- Screens the front of a hot-swap drive carrier and earths it before the plug mates.
- Datum: x right from the drive's centre line, y rearwards from the closed front, z from mid-height.
- It lies on a plastic front's rear face: y 15.5, 14.8 mm high, x −37.1 to 38.3. From x −33.8 to 32.8 its top and bottom are sunk 0.13 mm, and their rear edges bevelled 0.75 mm, to take this part's flanges and bends. Pegs of 1.8 mm stand at (x, z) = (−26.5, ±4.4), (11, ±2.1), (32.5, ±4.1).
- Metal to touch: above at z 9.5, from y 5 rearwards; a wall at x 40.2; the drive's bare case at y 17.2.
- The carrier below presses its own contacts against this one's underside.
- Passing through: air at x −23 to 10, and a little at x 25.9, z ±2.85; two light pipes near x 36.25, within z ±4.6; two steel ears at x −35.4 to −30.2, |z| 2.7 to 5.15. A 2.7 mm pin enters from below at x −32.3, y 6.5.
- No hole in it over 7 mm across; 500 swaps.
- Quantity: 300,000 a year.

Contacts that must spring for 500 swaps, and a plate full of holes, suit one stamping from 0.08 mm 301 spring strip.

Nine top fingers, 3.5 mm wide at 7.8 mm pitch, crest at z 9.96, so the metal above presses them in by 0.46 mm. I estimate a little over 1 N each, to be tested. An embossed bead stiffens each finger, and flat lands fill the spaces between them. Two side fingers reach x 40.6 and give 0.4 mm at the wall.

Below, a plain flange 65.9 mm wide receives the next carrier's contacts, with a notch for the pin.

Air passes a honeycomb 3.7 mm across flats. The largest holes are the windows for the steel ears, 6.1 mm across their rounded corners.

A tongue 3 mm wide is bent out towards the drive. If it ended level with the case it would not press on it, and the smallest gap would break the contact. So its free tip stands 0.5 mm further out, at y 17.7, and the case presses it back with roughly 0.5 N; its contact must be tested. The tip is at z −1.6, which keeps the flat tongue to 4.7 mm, short enough to be cut from its own 4.9 mm window.

CAD program (FreeCAD, mm):

```python
"""EMI shield."""

import math

import FreeCAD as App
import Part
from FreeCAD import Vector

DRIVE_W = 69.85
DRIVE_FRONT = 17.2
HEIGHT = 15
BACK = 15.5
GAP = 0.3
MID = HEIGHT / 2
LAMP_X, LAMP_Z, LAMP_WINDOW = 36.25, 3.4, (1.9, 2.8)
PEG_D = 1.8
PEG_PLAY = 0.25
PEGS = [(x, side * z) for x, z in ((-26.5, 4.4), (11, 2.1), (32.5, 4.1)) for side in (-1, 1)]
TAB_H = 5
PIVOT = (-32.3, 6.5)
HUB_H = 9
RUN = 0.15
SHIELD_T, SHIELD_R, PLATE_X, PLATE_H = 0.08, 0.8, (-37.2, 38.2), 13
PLATE_Y, SKIN_Z = BACK + SHIELD_T / 2, MID - SHIELD_T / 2
FINGER_W, FINGER_PITCH, FINGER_COUNT, FINGER_MID = 3.5, 7.8, 9, -0.5
FINGER_X = [FINGER_MID + (i - (FINGER_COUNT - 1) / 2) * FINGER_PITCH for i in range(FINGER_COUNT)]
LAND_X = [x + FINGER_PITCH / 2 for x in FINGER_X[:-1]]
FINGER_PATH = [(PLATE_Y, PLATE_H / 2), (PLATE_Y, 8.3), (12.2, 10), (6, SKIN_Z), (5.2, SKIN_Z)]
LAND_PATH = [(PLATE_Y, PLATE_H / 2), (PLATE_Y, SKIN_Z), (5.6, SKIN_Z)]
FLANGE_PATH = [(PLATE_Y, -PLATE_H / 2), (PLATE_Y, -SKIN_Z), (5, -SKIN_Z)]
FLANGE_W, FLANGE_NOTCH = FINGER_X[-1] - FINGER_X[0] + FINGER_W, 3.8
EARTH_X, EARTH_W, EARTH_WINDOW = -26.5, 3, (3.6, 4.9)
EARTH_PATH = [(PLATE_Y, EARTH_WINDOW[1] / 2), (PLATE_Y, 1.7), (DRIVE_FRONT + 0.5, -1.6)]  # drawn free: the drive's case presses it in by 0.5
SIDE_PATH = [(PLATE_X[1], PLATE_Y), (39.1, PLATE_Y), (40.7, 12.8), (38.5, 6), (38.5, 5.2)]
SIDE_W, SIDE_Z, SIDE_R, BEAD = 3.3, 3.65, 1.2, (3.6, 0.6, 0.09)
VENT_X, VENT_Z, VENT = 25.9, (2.3, 3.4), (4.8, 0.6)
HEX_AF, HEX_PITCH, HEX_FIRST, HEX_COLUMNS = 3.7, (3.6, 4.2), -21, 9
LINER_T = 0.5
LINER_R = 0.5
RAIL_X = DRIVE_W / 2 + LINER_T
FORK_GAP = TAB_H + 0.4
EAR_Z = HUB_H / 2 + RUN
EAR_R = DRIVE_W / 2 - LINER_R + PIVOT[0]
FORK_ROOM = (-RAIL_X - 0.25, PIVOT[0] + EAR_R + RUN)
PIPE_H = 1.2
PIPE_Z = (6.7, 9.2)


def span(ends, height, at=0, thickness=2 * SHIELD_T):
    """An upright block between two ends."""
    corner = Vector(min(ends), PLATE_Y - thickness / 2, at - height / 2)
    return Part.makeBox(abs(ends[1] - ends[0]), thickness, height, corner)


def window(x, z, width, height):
    """A block around a point of the plate."""
    return span((x - width / 2, x + width / 2), height, z)


def bent_strip(path, width, thickness=SHIELD_T, radius=SHIELD_R):
    """A strip that is bent along a path in XY."""
    points = [Vector(x, y, -width / 2) for x, y in path]
    up, half, bend = Vector(0, 0, 1), thickness / 2, radius + thickness / 2
    here = points[0] - up.cross((points[1] - points[0]).normalize()) * half
    edges = []
    for way in (points, points[::-1]):  # up the left side, and back down the other
        runs = [(b - a).normalize() for a, b in zip(way, way[1:])]
        lefts = [up.cross(run) for run in runs]
        begin, end = way[0] + lefts[0] * half, way[-1] + lefts[-1] * half
        edges.append(Part.LineSegment(here, begin).toShape())
        here = begin
        for i, corner in enumerate(way[1:-1]):
            turn = 1 if lefts[i].dot(runs[i + 1]) > 0 else -1
            inward = (runs[i + 1] - runs[i]).normalize()
            centre = corner + inward * (2 * bend / (runs[i] + runs[i + 1]).Length)
            reach = turn * bend - half
            first, last = centre - lefts[i] * reach, centre - lefts[i + 1] * reach
            middle = centre - inward * abs(reach)
            edges.append(Part.LineSegment(here, first).toShape())
            edges.append(Part.Arc(first, middle, last).toShape())
            here = last
        edges.append(Part.LineSegment(here, end).toShape())
        here = end
    return Part.Face(Part.Wire(edges)).extrude(Vector(0, 0, width))


def upright_strip(x, path, width):
    """A strip that is bent along a path in YZ."""
    strip = bent_strip(path, width)
    strip.Placement = App.Placement(Vector(x, 0, 0), App.Rotation(Vector(1, 1, 1), 120))
    return strip


def hexagon(x, z):
    radius = HEX_AF / math.cos(math.pi / 6) / 2
    angles = [i * math.pi / 3 for i in range(6)]
    corners = [Vector(x + radius * math.cos(a), PLATE_Y - SHIELD_T, z + radius * math.sin(a)) for a in angles]
    return Part.Face(Part.makePolygon(corners + corners[:1])).extrude(Vector(0, 2 * SHIELD_T, 0))


def shield_holes():
    """Honeycomb and slots for the air, and windows for the light pipes and the steel ears."""
    band = span((-DRIVE_W / 2, DRIVE_W / 2), HEX_PITCH[1] + HEX_AF, thickness=2)
    holes = [
        hexagon(HEX_FIRST + i * HEX_PITCH[0], row * HEX_PITCH[1]).common(band)
        for i in range(HEX_COLUMNS)
        for row in ((-0.5, 0.5) if i % 2 else (-1, 0, 1))
    ]
    holes += [window(VENT_X, side * z, *VENT) for z in VENT_Z for side in (-1, 1)]
    for side, z in zip((-1, 1), PIPE_Z):
        inner, outer = z - MID - side * (PIPE_H / 2 + GAP), side * (LAMP_Z + LAMP_WINDOW[1] / 2)
        holes.append(span((LAMP_X - 1.1, LAMP_X + 1.1), abs(outer - inner), (outer + inner) / 2))
        inner, outer = FORK_GAP / 2 - RUN, EAR_Z + LINER_T + RUN
        holes.append(span(FORK_ROOM, outer - inner, side * (outer + inner) / 2))
    return [hole.makeFillet(0.25, [e for e in hole.Edges if e.BoundBox.YLength > SHIELD_T]) for hole in holes]


def make_finger():
    apex, foot = (Vector(0, *corner) for corner in FINGER_PATH[2:4])
    along = (apex - foot).normalize()
    normal = Vector(1, 0, 0).cross(along)
    slope = App.Placement((apex + foot) * 0.5, App.Rotation(along, Vector(-1, 0, 0), normal, "ZXY"))
    length, width, rise = BEAD
    finger = upright_strip(0, FINGER_PATH, FINGER_W)
    # an embossed bead stiffens it
    s, r = (length - width) / 2, width / 2 + rise
    slot = Part.Wire([
        Part.LineSegment(Vector(-s, -r, 0), Vector(s, -r, 0)).toShape(),
        Part.Arc(Vector(s, -r, 0), Vector(s + r, 0, 0), Vector(s, r, 0)).toShape(),
        Part.LineSegment(Vector(s, r, 0), Vector(-s, r, 0)).toShape(),
        Part.Arc(Vector(-s, r, 0), Vector(-s - r, 0, 0), Vector(-s, -r, 0)).toShape(),
    ])
    bead = Part.Face(slot).extrude(Vector(0, 0, SHIELD_T / 2 + rise))
    bead = bead.makeChamfer(rise, [e for e in bead.Edges if e.BoundBox.ZMin > SHIELD_T / 2])
    hollow = bead.copy()
    bead.Placement = slope
    hollow.Placement = slope * App.Placement(Vector(0, 0, -SHIELD_T), App.Rotation())
    return finger.fuse(bead).cut(hollow)


finger = make_finger()
peg_holes = [
    Part.makeCylinder((PEG_D + PEG_PLAY) / 2, 2 * SHIELD_T, Vector(x, PLATE_Y - SHIELD_T, z), Vector(0, 1, 0))
    for x, z in PEGS
]
plate = span(PLATE_X, PLATE_H, thickness=SHIELD_T)
plate = plate.cut(shield_holes() + peg_holes + [window(EARTH_X, 0, *EARTH_WINDOW)])
strips = [upright_strip(EARTH_X, EARTH_PATH, EARTH_W)]
for x in FINGER_X:
    strips.append(finger.translated(Vector(x, 0, 0)))
for x in LAND_X:  # flat lands between the fingers
    strips.append(upright_strip(x, LAND_PATH, FINGER_W))
# for the fingers of the carrier below
flange = upright_strip(FINGER_MID, FLANGE_PATH, FLANGE_W)
# lets the pin in
notch_corner = Vector(PIVOT[0] - FLANGE_NOTCH / 2, PIVOT[1] - FLANGE_NOTCH / 2, -MID - 0.5)
strips.append(flange.cut(Part.makeBox(FLANGE_NOTCH, FLANGE_NOTCH, 1, notch_corner)))
for z in (SIDE_Z, -SIDE_Z):
    strips.append(bent_strip(SIDE_PATH, SIDE_W, radius=SIDE_R).translated(Vector(0, 0, z)))

result = plate.multiFuse(strips).removeSplitter()
Part.show(result)
```
